A mopping robot rides on a wheel turret that swivels endlessly beneath it. Design the turret's upper housing. Origin on the swivel axis, heights from the floor, mm.
- It turns in a well of radius 55.8.
- The body rests on it through a 0.5 shim, 10 x 16, under a flanged bush of bore 10. The flange's underside is at 28.8 and the bush's top at 38.8. A DIN 471 circlip for 10 mm shafts keeps the turret on when the robot is lifted.
- A 2.95 drive shaft runs down the axis in a sleeve bush, 4.5 outside and 3 long, from 27.8 to 30.8; the shaft's 5 mm collar sits on it, and a gear's 6 mm hub on the collar. Over the neck that gear's underside is at 41.5. Under the deck the shaft carries a pinion, 8.7 across and up to 26.6.
- The wheels' axle lies along X at 17.5, in bushes of 5.5 outside diameter with flanges at x = ±22. The pinion drives a crown gear on it, 15 across, from x = 3 to 6.6, with a 7 mm hub to 13.6.
- Wheels: 35 across, 20 wide, at x = ±37.
- A cover closes it from below at 11, with 2.6 x 8 tapping screws at (0, ±21.5), whose seats rise to 14.6. Two half-domes on it, of radius 8.6 about (±22, 0, 6.4) and cut flat at 14.75, reach in under the axle's bushes.
- Load: 6 N in use; under a hand's load the body may sink 1.2 before the tyres take it.
- 100,000 a year.

The tyres reach 35 mm up and the deck must end at 28.3, under the shim, so the wheel bays are open through the top. They are 38 mm long for tyres of 35. The outside radius is 54.3, which leaves 1.5 mm to the well.

The neck is moulded in one with the deck: 9.9 mm across for the 10 mm bush, and hollow for the shaft, its collar and the gear's hub. Its circlip groove is 9.5 mm across. That is shallow, but in use it holds only the weight of the turret and its wheels. Two slides close round the neck to form it.

The body's weight comes down beside the neck, and the axle takes it at the bays. A 1.5 mm deck alone would sag between them, so two ribs run from bay to bay, 9.2 mm either side of the axle and down to 13, with two short ribs across. The bay walls thicken to about 3 mm at the axle's bushes, which enter slots from below.

ABS moulds all this in one shot, and the neck and shim run in silicone grease.

The model, in FreeCAD:

```python
"""Turret housing."""

import math
import FreeCAD as App
import Part
from FreeCAD import Vector

WALL, THIN = 2, 1.5
DRAFT = 0.6
BOSS_D = 5.5
PILOT_D = 2.1
PILOT_L = 8
TURRET_R, PLATE_Z, TURRET_TOP = 54.3, 9, 28.3
BAY_X = 22
BAY_Y = 19
SCOOP_R, SCOOP_Z = 6.9, 6.4
PLATE_SCREWS = [(0, -21.5), (0, 21.5)]
SINK_Z = 12.6
WHEEL_D = 35
AXLE_Z = WHEEL_D / 2
LIGHT_PRESS = 0.03
AXLE_D = 4
SHAFT_D = 3
WASHER_T = 0.5
AXLE_BUSH, NECK_BUSH = (AXLE_D, 5.5, 4, 9.5, 0.75), (10, 12, 10, 18, 1)  # bore, seat, length, flange and its thickness
DECK_RIBS = (8, 9.2, 22.5, 13)  # x and y of the ribs round the neck, and how far down each pair reaches
NECK_D, NECK_BORE, NECK_TOP, NECK_FLOAT = 9.9, 7, 41, 0.3
SHAFT_BUSH_D, SHAFT_BUSH_L, SHAFT_BUSH_Z = 4.5, 3, (27.8, 47.5)  # the first height is the neck's; the second is that of the shaft's upper bush, outside this part
COLLAR_Z = SHAFT_BUSH_Z[0] + SHAFT_BUSH_L
BUSH_Z = TURRET_TOP + WASHER_T + NECK_BUSH[4]
CIRCLIP_Z = BUSH_Z + NECK_BUSH[2] - NECK_BUSH[4] + NECK_FLOAT
CIRCLIP_GROOVE, CIRCLIP_T, CIRCLIP_SLOT = 9.5, 1, 1.1  # DIN 471; the groove is sunk by as much as the neck is under size


def lean(height, draft=DRAFT):
    return abs(height) * math.tan(math.radians(draft))


def patch(at, length, width, z, radius=0):
    x, y = length / 2 - radius, width / 2 - radius
    corners = [Vector(at[0] + sx * x, at[1] + sy * y, z) for sx, sy in ((1, 1), (-1, 1), (-1, -1), (1, -1))]
    if not radius:
        return Part.makePolygon(corners + corners[:1])
    edges = []
    for i, centre in enumerate(corners):
        following = corners[(i + 1) % 4]
        angle = math.radians(90 * (i + 1))
        out = Vector(math.cos(angle), math.sin(angle), 0) * radius
        edges.append(Part.makeCircle(radius, centre, Vector(0, 0, 1), 90 * i, 90 * (i + 1)))
        edges.append(Part.LineSegment(centre + out, following + out).toShape())
    return Part.Wire(edges)


def draw(at, length, width, z0, z1, radius=0):
    """Stands the outline at z0 and draws it to z1, narrowing by the draft."""
    inset = lean(z1 - z0)
    root = patch(at, length, width, z0, radius)
    crest = patch(at, length - 2 * inset, width - 2 * inset, z1, radius - inset if radius else 0)
    return Part.makeLoft([root, crest], True, True)


def rib(at, length, thick, z0, z1):
    """A rib from its root at z0 to its crest at z1, where it has the sizes given."""
    return draw(at, length + 2 * lean(z1 - z0), thick + 2 * lean(z1 - z0), z0, z1)


def post(at, d, z0, z1, draft=DRAFT):
    """A round boss or cored hole from z0 to z1, where it is d across."""
    base, way = Vector(at[0], at[1], z0), Vector(0, 0, math.copysign(1, z1 - z0))
    if draft:
        return Part.makeCone(d / 2 + lean(z1 - z0, draft), d / 2, abs(z1 - z0), base, way)
    return Part.makeCylinder(d / 2, abs(z1 - z0), base, way)


def bore(body, at, d, z0, z1, lead=0.0):
    """A straight hole from its mouth at z0, with a lead-in."""
    body = body.cut(post(at, d, z0, z1, 0))
    if lead:
        body = body.cut(post(at, d, z0, z0 + math.copysign(lead, z1 - z0), 45))
    return body


def screw_boss(body, at, z0, z1, depth=PILOT_L):
    way = math.copysign(1, z1 - z0)
    body = body.fuse(post(at, BOSS_D, z0, z1))
    body = body.cut(post(at, PILOT_D - 2 * lean(depth), z1, z1 - way * depth))
    return body.cut(post(at, PILOT_D - 0.1, z1, z1 - way * 0.35, 45))


def turned(profile):
    """Revolves (radius, z) corners about Z."""
    points = [Vector(r, 0, z) for r, z in profile]
    section = Part.Face(Part.makePolygon(points + points[:1]))
    return section.revolve(Vector(0, 0, 0), Vector(0, 0, 1), 360)


def axle_slots(body):
    """Arches over the cover's half-domes, and slots for the axle's bushes."""
    r, mouth = AXLE_BUSH[1] / 2, AXLE_BUSH[1] / 2 + lean(AXLE_Z - PLATE_Z)
    x, length = -BAY_X - 1, 2 * BAY_X + 2
    sides = Part.makePolygon([Vector(x, -r, AXLE_Z), Vector(x, -mouth, PLATE_Z), Vector(x, mouth, PLATE_Z), Vector(x, r, AXLE_Z)])
    arch = Part.Arc(Vector(x, r, AXLE_Z), Vector(x, 0, AXLE_Z + r), Vector(x, -r, AXLE_Z)).toShape()
    slot = Part.Face(Part.Wire(sides.Edges + [arch]))
    body = body.cut(slot.extrude(Vector(length, 0, 0)))
    return body.cut(Part.makeCylinder(SCOOP_R + 1.9, length, Vector(x, 0, SCOOP_Z), Vector(1, 0, 0)))


low, deck = PLATE_Z + WALL, TURRET_TOP - THIN
inside = post((0, 0), 2 * (TURRET_R - THIN - lean(deck - low)), low, deck)
for side in (-1, 1):
    inside = inside.cut(rib((side * (BAY_X + 20), 0), 40 + 2 * THIN, 2 * (BAY_Y + THIN), deck, low))
    inside = inside.cut(rib((side * (BAY_X - 1), 0), 4.2, AXLE_BUSH[1] + 3, deck, low))
    # ribs carry the neck's load to the wheel bays
    inside = inside.cut(rib((side * DECK_RIBS[0], 0), 1.3, 2 * DECK_RIBS[1], deck, DECK_RIBS[2]))
    inside = inside.cut(rib((0, side * DECK_RIBS[1]), 2 * BAY_X, 1.3, deck, DECK_RIBS[3]))
inside = inside.removeSplitter()

housing = post((0, 0), 2 * (TURRET_R - lean(TURRET_TOP - low)), low, TURRET_TOP)
for side in (-1, 1):
    grow = 2 * lean(TURRET_TOP - low)
    housing = housing.cut(draw((side * (BAY_X + 20), 0), 40 + grow, 2 * BAY_Y + grow, TURRET_TOP, low, 2))
housing = housing.cut(inside)
housing = axle_slots(housing)
for at in PLATE_SCREWS:
    housing = screw_boss(housing, at, deck, SINK_Z + WALL, deck - SINK_Z - WALL - 1)
# hollow neck, with a DIN 471 groove and the seat of the drive shaft's bush
neck, groove = NECK_D / 2, CIRCLIP_Z + CIRCLIP_T
housing = housing.fuse(turned([
    (0, TURRET_TOP), (neck, TURRET_TOP), (neck, groove - CIRCLIP_SLOT), (CIRCLIP_GROOVE / 2, groove - CIRCLIP_SLOT), (CIRCLIP_GROOVE / 2, groove), (neck, groove),
    (neck, NECK_TOP - 0.4), (neck - 0.3, NECK_TOP), (0, NECK_TOP)])).removeSplitter()
housing = housing.cut(post((0, 0), NECK_BORE - 0.2, NECK_TOP, COLLAR_Z - 0.3))
housing = bore(housing, (0, 0), SHAFT_BUSH_D - LIGHT_PRESS, COLLAR_Z - 0.3, SHAFT_BUSH_Z[0], 0.3)
housing = bore(housing, (0, 0), SHAFT_D + 0.6, SHAFT_BUSH_Z[0], deck)

result = housing.removeSplitter()
Part.show(result)
```
